- Ties the front leg of a folding bench to the beam, so that the legs cannot spread.
- Upper end: turns on the plain shank of an M10 bolt in a U lug.
- Lower end: held by a 10 mm pull-out pin in a second U lug, 408.3 mm from the bolt.
- Both lugs are 27 mm wide inside, with their floor 19 mm from the hole's centre.
- The lugs sit on two different weldments, so their distance varies by about 1 mm either way.
- With the pin out, it swings 147° about the bolt for storage.
- Tension up to 7.3 kN.
- Garage use, painted; 20,000 a year.

Tension and two cross holes suit a plain round tube, sawn to length and drilled. At 25 mm it leaves 1 mm each side in the lugs.

The holes settle wall and steel. With 1.5 mm walls, 7,300 / (2 × 1.5 × 10) = 243 MPa under the pin. That is too much for S235 and fine for S355; a 1 mm wall would reach 365 MPa, past its yield of 355.

The upper hole is 10.3 mm, a close fit on the bolt's shank. The lower one is 12.5 mm, which takes up 1.25 mm of error either way before coating, so the pin always goes in.

Each end runs 13.5 mm past its hole. The end's corner then swings at √(13.5² + 12.5²) = 18.4 mm, inside the 19 mm to the lug's floor. The ends stay open, as bolt and pin leave no room for plugs.

The part in CadQuery (millimetres):

```python
"""Brace."""

from math import cos, dist, radians, sin
import cadquery as cq

BEAM_TUBE = (70, 40, 1.8)
FRONT_TUBE = (70, 30, 1.5)
BRACE_TUBE = (25, 1.5)
PIN_10 = 10.3  # for the M10 bolt's plain shank; coated, it is 0.15 over it
CAP_D = 62
FOOT_Z = CAP_D / 2
BEAM_Z = 330
LEG_ANGLE = 57
BRACE_AT = 107
BRACE_X = 452
LUG_HOLE = 22
TAIL = 13.5
BRACE_HOLE = 12.5  # at the brace's pin, to take up the errors of both weldments


def xz(x, z, angle, along, up):
    """A point on the centre plane, in a frame whose x rises at this angle."""
    a = radians(angle)
    return x + along * cos(a) - up * sin(a), z + along * sin(a) + up * cos(a)


LOW_EYE = xz(0, FOOT_Z, LEG_ANGLE, BRACE_AT, -FRONT_TUBE[1] / 2 - LUG_HOLE)
HIGH_EYE = (BRACE_X, BEAM_Z - BEAM_TUBE[1] / 2 - LUG_HOLE)
BRACE_L = dist(HIGH_EYE, LOW_EYE)

blank = (
    cq.Workplane("YZ", origin=(-TAIL, 0, 0))
    .circle(BRACE_TUBE[0] / 2)
    .circle(BRACE_TUBE[0] / 2 - BRACE_TUBE[1])
    .extrude(BRACE_L + 2 * TAIL)
)
holes = (
    cq.Workplane("XZ")
    .circle(PIN_10 / 2)
    .moveTo(BRACE_L, 0)
    .circle(BRACE_HOLE / 2)
    .extrude(BRACE_TUBE[0], both=True)
)

result = blank.cut(holes)
```
